- An eccentric on a model engine's shaft that moves a rod 4.5 mm each way.
- Datum: shaft axis, and the front face of the piece.
- Shaft: 9.97 mm, with a flat 4.5 mm from the axis, 5 mm long and centred 7.6 mm behind the datum. The flat faces away from the eccentric's high side, and must fix the angle.
- The rod's steel ring has a 24 mm bore and is 4 mm thick. It runs just behind the datum, with 0.3 mm of play on each side. A fixed face in front stops it that way; this piece must stop it behind.
- The next layer begins 10.6 mm behind the datum.
- Load: 20 N from the rod. Hand speed, little oil.
- Two per engine: 800 a year.

The ring is steel and gets little oil, so I choose grey iron, whose graphite helps it run nearly dry. The piece is turned from bar, with the bore 4.5 mm off centre.

The running surface is 23.95 mm across and 4.6 mm wide. At its thinnest, 2.5 mm of iron is left beside the bore.

Behind it a flange 30 mm across and 6 mm thick stops the ring. It fills the space up to the next layer, and gives room for an M3 set screw. The screw enters on the low side, where the flange is 5.5 mm deep from bore to rim. An M3 × 6 reaches the flat there and ends flush with the rim, so nothing sticks out while it turns. The flat sets the timing, and nobody has to adjust it.

The part in CadQuery (millimetres):

```python
"""Sheave."""

import cadquery as cq

SHEET = 4
THICK_SHEET = 6
GAP = 0.3  # play on each side of a link
SHAFT_D = 10
ECC = 4.5
SHEAVE_D = 24
FLANGE_D = 30
SHOULDER = SHEET + 2 * GAP
SHEAVE_SCREW_Z = -SHOULDER - THICK_SHEET / 2
RUNNING = 0.05

sheave = cq.Workplane("XY", origin=(ECC, 0, 0)).circle((SHEAVE_D - RUNNING) / 2).extrude(-SHOULDER)
flange = cq.Workplane("XY", origin=(ECC, 0, -SHOULDER)).circle(FLANGE_D / 2).extrude(-THICK_SHEET)
shaft = cq.Workplane("XY").circle(SHAFT_D / 2).extrude(-SHOULDER - THICK_SHEET)
screw = (
    cq.Workplane("YZ", origin=(ECC - FLANGE_D / 2, 0, SHEAVE_SCREW_Z))
    .circle(3 / 2)
    .extrude(FLANGE_D / 2 - ECC)
)

result = sheave.union(flange).cut(shaft).cut(screw)
```
